- Drives the camshaft of a small four-stroke engine at exactly half crankshaft speed, and the speed governor too.
- Datum: the crankshaft's axis, seen from the flywheel's end.
- Crankshaft seat: 40.06 mm, with a key 3 mm wide that stands 1.2 mm proud. A 44 mm shoulder is on one side and a bearing 14 mm from it on the other.
- Camshaft gear: 60 teeth, module 2, 20 degrees, 12 mm wide, axis 90 mm away.
- Governor gear: 22 teeth, same form and width, axis 52 mm away.
- At top dead centre the camshaft lies 53.1 degrees counter-clockwise from the key. The fitter must be able to see that the timing is right.
- 3,600 rpm, splashed with oil at engine heat, tooth load up to 100 N.
- 50,000 a year.

Half speed against 60 teeth means 30 teeth, with a pitch circle of 60 mm; both centre distances agree. The width is 12 mm, like the mating gears, which leaves 2 mm to the bearing.

Load is no issue: 100 N / (12 × 2 × 0.36) is 12 MPa at the tooth's root. Wear and price decide. Sintered steel, hardened, comes from the press with teeth, keyway and timing mark finished, so only the bore is ground.

The bore is 40 mm, a press fit of 0.06 mm on the seat, up against the shoulder. The key fixes the angle. The keyway is 1.4 mm deep, so the key does not touch its top, and 6 mm of metal remains from there to the tooth roots.

A 2.5 mm hole at 24 mm radius, 53.1 degrees from the keyway, faces the camshaft at top dead centre. The teeth are thinned by 0.075 mm for backlash.

CAD program (CadQuery, mm):

```python
"""Crank gear."""

from math import acos, cos, degrees, hypot, pi, radians, sin, tan
import cadquery as cq

GEAR_SEAT_D = 40
MODULE = 2
CRANK_TEETH = 30
GEAR_W = 12
CAM_Y = -72
CAM_Z = 54
CAM_ANGLE = degrees(acos(CAM_Y / hypot(CAM_Y, CAM_Z)))


def polar(r, angle):
    return r * cos(radians(angle)), r * sin(radians(angle))


def gear(teeth, backlash=0.15):
    """Involute teeth of 20 degrees, one of them on the first axis."""
    pitch = MODULE * teeth / 2
    base, root, tip = pitch * cos(radians(20)), pitch - 1.25 * MODULE, pitch + MODULE
    involute = lambda r: tan(acos(min(base / r, 1))) - acos(min(base / r, 1))
    half = lambda r: degrees((pi * MODULE - backlash) / 4 / pitch + involute(pitch) - involute(r))
    foot, step = root + 0.5, 360 / teeth
    outline = cq.Workplane("XY").moveTo(*polar(foot, -half(foot)))
    for a in (k * step for k in range(teeth)):
        outline = (
            outline
            .threePointArc(polar(pitch, a - half(pitch)), polar(tip, a - half(tip)))
            .lineTo(*polar(tip, a + half(tip)))
            .threePointArc(polar(pitch, a + half(pitch)), polar(foot, a + half(foot)))
            .threePointArc(polar(root, a + step / 2), polar(foot, a + step - half(foot)))
        )
    return outline.close()


TIMING_KEY_W = 3
KEY_PROUD = 1.4
MARK_D = 2.5

keyway = (
    cq.Workplane("XY")
    .box(GEAR_SEAT_D / 2 + KEY_PROUD, TIMING_KEY_W + 2 * 0.02, GEAR_W, centered=(False, True, False))
    .edges("|Z and >X")
    .fillet(0.2)
    .rotate((0, 0, 0), (0, 0, 1), 90 - CAM_ANGLE)
)

result = (
    gear(CRANK_TEETH)
    .moveTo(0, 0)
    .circle(GEAR_SEAT_D / 2)
    .moveTo(24, 0)
    .circle(MARK_D / 2)
    .extrude(GEAR_W)
    .cut(keyway)
)
```
